Each corner post of the cell is an upright angle of 5 mm stainless sheet, with an 8 mm radius inside its bend. It needs something at its lower end to take the stem of a levelling foot.

Measured from the post's two outer faces, the M20 stem stands 45 mm in from both. Skirts and sills begin 95 mm from those faces. The stem is turned to level the cell and then locked with a nut from below.

The cell weighs about 950 kg. On an uneven floor it can rock on two feet, so count on 4.7 kN at one. The floor is wet every day. We need 100 a year.

One thick plate can be both nut and bracket. I laser-cut it from 20 mm stainless 304, tap it M20 through its full thickness and weld it into the angle.

It is 80 mm square with the thread in the middle, so two edges lie against the post's inner faces and the other two end 85 mm from the outer faces, clear of skirt and sill. The corner in the bend has a 12 mm radius, which passes the post's 8 mm. The opposite corner is rounded to 35 mm.

If one welded edge carried everything, the bending there would be 4.7 kN x 40 mm = 188 N m. The 12 mm corner leaves 68 mm of that edge against the post, and over 68 x 20²/6 = 4,533 mm³ that is 41 MPa.

The model, in CadQuery:

```python
"""Foot plate. The origin is on the thread's axis, at the underside; the post's outer faces are at x = -45 and y = -45."""

import cadquery as cq

POST_T = 5
FOOT_INSET, FOOT_PLATE, FOOT_PLATE_T = 45, 85, 20

near, far = POST_T - FOOT_INSET, FOOT_PLATE - FOOT_INSET
plate = (
    cq.Workplane("XY", origin=(near, near, 0))
    .rect(far - near, far - near, centered=False)
    .extrude(FOOT_PLATE_T)
    .edges("|Z and <X and <Y")
    .fillet(12)
    .edges("|Z and >X and >Y")
    .fillet(35)
    .faces(">Z")
    .workplane(origin=(0, 0, 0))
    .hole(20)
)

result = plate
```
